Short arms stand out square from both sides of a vacuum lifting frame's main beam, a 60 mm square tube, and each holds a telescoping extension with a suction pad. Distances count from the beam's axis. The extension is a 50 mm square tube, 360 mm long; it slides inside the arm and is locked by a 16 mm cross pin that must sit at 220 mm, which puts the pad at 415 mm. An M8 hand screw at 165 mm presses on the extension to stop its rattle. If half the pads lose vacuum, this one carries about 2 kN in any direction, since the frame turns. The beam closes the arm's inner end, and the frame lives outdoors. At two per frame, 120 are made a year.

The arm has to be a socket for a 50 mm tube, so standard section does the work: S355, 60 × 60 × 4.5 mm, leaves 51 mm inside and 0.5 mm of play on each side. Welded tube has a seam inside that can stand over 1 mm high and would stop the extension, so it must be ordered with the inner seam removed. It is sawn to 215 mm, from the beam's face at 30 mm to 245 mm, which keeps 25 mm of tube beyond the locking pin.

The pin's hole is 16.2 mm through both walls. A 9 mm hole in one wall lets the hand screw through, and a weld nut over it gives the thread.

The frame is galvanised after welding. Since the beam closes the inner end, a 12.2 mm hole through both walls, 15 mm from the weld, drains the zinc. That is also the weakest section: 2 kN × 370 mm over about 13,400 mm³ is 55 MPa.

The zinc also clogs the weld nut's thread, and at some 0.07 mm a face it leaves the 16 mm pin only 0.06 mm of play, which any run of zinc takes up. So after the bath the pin's holes are reamed back to 16.2 mm and the M8 thread is tapped out again. Both cuts can bare the steel, so the holes and the thread are then greased. Comments in the model below call for the inner seam's removal and for this reaming and tapping.

The model, in CadQuery:

```python
"""Cross arm."""

import cadquery as cq

BEAM_TUBE = (60, 60, 4.5, 7)  # ordered with the inner seam removed, so that the extension slides in
CLEAR = {3: 3.4, 5: 5.5, 6: 6.6, 8: 9, 10: 11, 12: 13.5, 16: 17.5}
LOCK_HOLE = 12.2
SOCKET_HOLE = 16.2  # reamed back to this size after the zinc bath, and greased
CROSS_L = 490
END_PIN = 25
KNOB_SCREW = 8  # its weld nut is tapped out again after the zinc bath, and greased
CROSS_KNOB = (0, 165)
VENT_HOLE_AT = 45  # drains the cross arms in the zinc bath

width, height, wall, radius = BEAM_TUBE
start = BEAM_TUBE[0] / 2
end = CROSS_L / 2


def bar(width, height, radius):
    """A solid bar with rounded corners, over the length of the arm."""
    return (
        cq.Workplane("XY", origin=(0, 0, start))
        .rect(width, height)
        .extrude(end - start)
        .edges("|Z")
        .fillet(radius)
    )


tube = bar(width, height, radius).cut(bar(width - 2 * wall, height - 2 * wall, radius - wall))

tube = (
    tube.copyWorkplane(cq.Workplane("YZ", origin=(width / 2, 0, 0)))
    .pushPoints([(0, VENT_HOLE_AT)])
    .hole(LOCK_HOLE)
    .pushPoints([(0, CROSS_L / 2 - END_PIN)])
    .hole(SOCKET_HOLE)
    .pushPoints([CROSS_KNOB])
    .hole(CLEAR[KNOB_SCREW], width / 2)
)

result = tube
```
